The cores of the motor's 7 mm power lead come up through the housing's flat top and must turn forward. Design the hood that covers this place and takes any pull on the lead.

Zero is the hood's front edge on the centre line; heights are from the top of the squeezed gasket (1.5 free, 1.0 squeezed). The housing's slot, 15 wide and 8.6 long, is centred at 26. M2.5 threads lie 11.4 to either side, at 4.5 and 17.

A rubber anchor is moulded onto the lead. It has two blocks, from 2.2 to 6.2 and from 8.0 to 11.5, each 15.2 wide at the foot, 11.6 at the top and 10.2 high. Ahead of each block is an arched neck: 9.1 wide in front, 9.5 between the blocks. Both arches are round about the lead's axis, which lies 4.4 high.

There is room 50 wide, 19 high and back to 40. The housing reaches about 100 °C. One per motor, 20,000 a year.

The pull on the lead has to end in this hood, not in the solder joints. So two walls stand across it: the 2 mm front wall and a 1.4 mm rib from 6.4 to 7.8 mm. Each anchor block bears on one of them. Both walls have an 8.8 mm arched notch, open at the bottom. The hood is lowered over the lead, and the rib squeezes the neck between the blocks.

Behind the rib the hollow runs back to 32 mm and covers the housing's slot. The outside is 29 mm wide, 34 mm long and 12.2 mm high, with a 1.8 mm roof and sloping shoulders.

Glass-filled nylon, PA6-GF30 V0, bears the heat. It is moulded in a plain two-plate tool, since every hollow opens toward the gasket. Shallow pockets under the shoulders even out the wall against sink marks.

The screws sit in spot faces cut into the shoulders. Feet 1 mm high at each screw set the gasket's squeeze.

The part in build123d (millimetres):

```python
"""Cable outlet."""

import math
from build123d import *

CLEAR = {2.5: 2.9, 3: 3.4, 4: 4.5}
MOULD_DRAFT = 1
GASKET_SET = 1
GROMMET_R = 4.4
OUTLET_L = 34
OUTLET_WALL = 2
OUTLET_SECTION = [(14.5, 0), (14.4, 3), (10.6, 5.6), (7.3, 12.2)]
OUTLET_ROOM = [(7.8, 0), (6, 10.4)]
OUTLET_RIB = (6.4, 7.8)
OUTLET_POCKETS, OUTLET_POCKET_H = [(*across, *along) for across in ((-12.3, -9.3), (9.3, 12.3)) for along in ((8.5, 13), (21, 32))], 2.6  # they even out the wall of the shoulders
OUTLET_SCREW_X, OUTLET_SCREW_Y, OUTLET_SEAT, OUTLET_SPOT = 11.4, (4.5, 17), 1.6, 5.2
OUTLET_FOOT = 4.6
OUTLET_SCREWS = [(s * OUTLET_SCREW_X, y) for y in OUTLET_SCREW_Y for s in (-1, 1)]
FROM_TOP = (Align.CENTER, Align.CENTER, Align.MAX)


def slope(degrees):
    return math.tan(math.radians(degrees))


def outline(corners, plane=Plane.XY):
    """A closed sketch through corners (x, y) or (x, y, radius)."""
    with BuildSketch() as sketch:
        Polygon(*[c[:2] for c in corners], align=None)
        for radius in sorted({c[2] for c in corners if len(c) > 2 and c[2]}):
            rounded = [Vector(c[:2]) for c in corners if c[2:] == (radius,)]
            fillet([v for v in sketch.vertices() if any((Vector(v) - p).length < 1e-6 for p in rounded)], radius)
    face = sketch.face()
    return plane * (face if face.normal_at().Z > 0 else -face)


def both_sides(half):
    return [*half, *[(-x, *rest) for x, *rest in reversed(half)]]


def panel(x0, x1, y0, y1, z=0, r=0):
    return outline([(x0, y0, r), (x1, y0, r), (x1, y1, r), (x0, y1, r)], Plane.XY.offset(z))


def u_shape(r, down, plane=Plane.XY):
    """A circle about the origin, drawn out to a flat foot below it."""
    with BuildSketch() as sketch:
        with BuildLine():
            Polyline((-r, 0), (-r, -down), (r, -down), (r, 0))
            ThreePointArc((r, 0), (0, r), (-r, 0))
        make_face()
    return plane * sketch.face()


def grommet_notch(plane):
    """An arch that opens toward the joint face; its flanks have draft."""
    foot = GROMMET_R + GROMMET_R * slope(2 * MOULD_DRAFT)
    with BuildSketch() as sketch:
        with BuildLine():
            Polyline((-GROMMET_R, GROMMET_R), (-foot, 0), (-foot, -1), (foot, -1), (foot, 0), (GROMMET_R, GROMMET_R))
            ThreePointArc((GROMMET_R, GROMMET_R), (0, 2 * GROMMET_R), (-GROMMET_R, GROMMET_R))
        make_face()
    face = sketch.face()
    return plane * (face if face.normal_at().Z > 0 else -face)


half, high = OUTLET_SECTION[0][0], OUTLET_SECTION[-1][1]
(foot, _), (crown, roof) = OUTLET_ROOM
lean = roof * slope(MOULD_DRAFT)
with BuildPart() as outlet:
    extrude(outline(both_sides(OUTLET_SECTION), Plane.XZ), -OUTLET_L)
    fillet(outlet.edges().filter_by(Axis.Y).group_by(Axis.Z)[-1], 1.5)
    extrude(panel(-half - 0.1, half + 0.1, 0, OUTLET_L, r=2), high, taper=MOULD_DRAFT, mode=Mode.INTERSECT)
    for y0, y1 in ((OUTLET_WALL, OUTLET_RIB[0]), (OUTLET_RIB[1], OUTLET_L - OUTLET_WALL)):
        loft([panel(-foot, foot, y0, y1, r=0.8), panel(-crown, crown, y0 + lean, y1 - lean, roof, 0.8)], ruled=True, mode=Mode.SUBTRACT)
    for pocket in OUTLET_POCKETS:
        extrude(panel(*pocket, r=0.8), OUTLET_POCKET_H, taper=MOULD_DRAFT, mode=Mode.SUBTRACT)
    with Locations(*OUTLET_SCREWS):
        Cone(OUTLET_FOOT / 2 - 0.05, OUTLET_FOOT / 2, GASKET_SET, align=FROM_TOP)
        Hole(CLEAR[2.5] / 2)
    for x, y in OUTLET_SCREWS:
        seat = Pos(x, y, OUTLET_SEAT) * Rot(0, 0, math.copysign(90, x)) * u_shape(OUTLET_SPOT / 2, OUTLET_SPOT)
        extrude(seat, high, dir=(0, 0, 1), taper=-MOULD_DRAFT, mode=Mode.SUBTRACT)
    extrude(grommet_notch(Plane.XZ.offset(1)), -OUTLET_RIB[1] - 1.5, mode=Mode.SUBTRACT)

result = outlet.part
```
